A freezer door's gasket must snap in and be replaceable by hand. Design the strip that holds it along each long side of the door; 4,000 a year.

Datum: the door's inner face, at the middle of a groove 8.6 mm wide and 8 mm deep. The groove separates the door's outer and inner steel skins, and the strip bridges them without leading much heat. On the lock side the door's edge is only 9.5 mm from the groove's middle; on the hinge side there is more room.

The gasket's dart has a 3 mm neck and barbs 5.6 mm across, with their shoulders 1.6 mm below the face and the tip 6 mm below. Its two wings span 15 mm. Their free tips lie 0.2 mm below the face and need to be bent up about 1 mm to seal.

At the corners the strip meets others at 45°. The middle lines cross 1,520 mm apart. Magnets pull at the gasket with 30 N along this side, at temperatures down to −30 °C.

One section over 1.5 m calls for an extrusion, sawn at 45° at both ends. ABS breaks the heat path between the skins, and is stiff enough for its lips to hold the barbs.

The stem is 8 mm wide and reaches 7.5 mm down, which leaves 0.3 mm a side and 0.5 mm below for adhesive. Inside is a pocket 6 mm wide, so the 5.6 mm barbs can open again. Two lips narrow the mouth to 4 mm: the neck passes freely, and each barb has 0.8 mm of lip above it. The lips are 1.5 mm thick; the other walls are 1 mm.

A flange 16 mm wide and 1 mm thick lies on both skins and hides the groove's edges. Its top is 1.2 mm above the wings' free tips, so they are bent up when the shut door presses the gasket in. On the lock side it ends 1.5 mm inside the door's edge. Length is 1,520 mm on the middle line.

CAD program (CadQuery, mm):

```python
"""Side retainer."""

import cadquery as cq

LAP = 20  # spare length at each end for the mitres, and reach of the body that cuts them
SEAL_H = 1520
GROOVE_W, GROOVE_D, RETAINER_T = 8.6, 8, 1


def symmetric(half):
    return half + [(-x, y) for x, y in reversed(half)]


def retainer(length):  # its lips hold the gasket's dart
    x = GROOVE_W / 2 - 0.3
    outer = symmetric([(x, 0.5 - GROOVE_D), (x, 0), (8, 0), (8, RETAINER_T)])
    inner = symmetric([(3, 1.5 - GROOVE_D), (3, -0.5), (2, -0.5), (2, RETAINER_T)])
    cavity = cq.Workplane("XY").polyline(inner).close().extrude(length / 2 + LAP, both=True)
    return (
        cq.Workplane("XY")
        .polyline(outer)
        .close()
        .extrude(length / 2 + LAP, both=True)
        .cut(cavity)
    )


length = SEAL_H

# mitred ends, longest on the +x side
mitre = (
    cq.Workplane("XZ")
    .polyline(
        [
            (-LAP, -length / 2 + LAP),
            (LAP, -length / 2 - LAP),
            (LAP, length / 2 + LAP),
            (-LAP, length / 2 - LAP),
        ]
    )
    .close()
    .extrude(LAP, both=True)
)

result = retainer(length).intersect(mitre)
```
